- One of two hand-turned screws that lock the swivel of a bench vise.
- Datum: the seat under the head, a spot face 18 mm across and 2.5 mm deep, with an 11 mm hole through it.
- Below the seat, a ring with an M10 thread lies from 14 to 29 mm; the bench top is at 30.5 mm.
- A sliding bar, 6 mm thick, turns the screw. It needs finger room above the foot round the spot face.
- The vise's wall is about 15.5 mm from the screw's axis.
- The hand pushes with 100 N at 65 mm from the axis.
- Used often, in a workshop, with bare hands; 8,000 a year.

The push of 100 N at 65 mm gives 6.5 N m, or about 3.25 kN in an M10 screw. That is 56 MPa on its 58 mm² of thread, so soft cold-heading steel C10C is enough. At 8,000 a year the shank is extruded and the head upset cold, the thread is rolled, and only the cross hole is drilled. Nickel plating keeps it clean in the hand.

The shank is 28 mm long. It fills 14 mm of the ring's thread and stays 2.5 mm off the bench. The last 20 mm are threaded.

The head is 16 mm across, to turn freely in the 18 mm spot face, and 32 mm high. Its 6.3 mm hole is 24 mm up, which leaves 18.5 mm for fingers between bar and foot, and has nearly 5 mm of steel on each side. The top is slightly domed, with a 1 mm rounded edge.

CAD program (CadQuery, mm):

```python
"""Lock screw."""

import cadquery as cq

BOLT_D = 10
LOCK_L = 28
LOCK_HEAD_D, LOCK_HEAD_H, LOCK_DOME_R, LOCK_EDGE_R, BAR_AT, BAR_HOLE = 16, 32, 32, 1, 24, 6.3

dome = cq.Workplane("XY", origin=(0, 0, LOCK_HEAD_H - LOCK_DOME_R)).sphere(LOCK_DOME_R)
bar_hole = (
    cq.Workplane("YZ", origin=(0, 0, BAR_AT))
    .circle(BAR_HOLE / 2)
    .extrude(LOCK_HEAD_D, both=True)
)

screw = (
    cq.Workplane("XY")
    .circle(LOCK_HEAD_D / 2)
    .extrude(LOCK_HEAD_H + 1)
    .intersect(dome)
    .edges(cq.selectors.RadiusNthSelector(0))
    .edges(">Z")
    .fillet(LOCK_EDGE_R)
)
screw = (
    screw.union(cq.Workplane("XY").circle(BOLT_D / 2).extrude(-LOCK_L))
    .faces("<Z")
    .edges()
    .chamfer(1)
    .cut(bar_hole)
)

result = screw
```
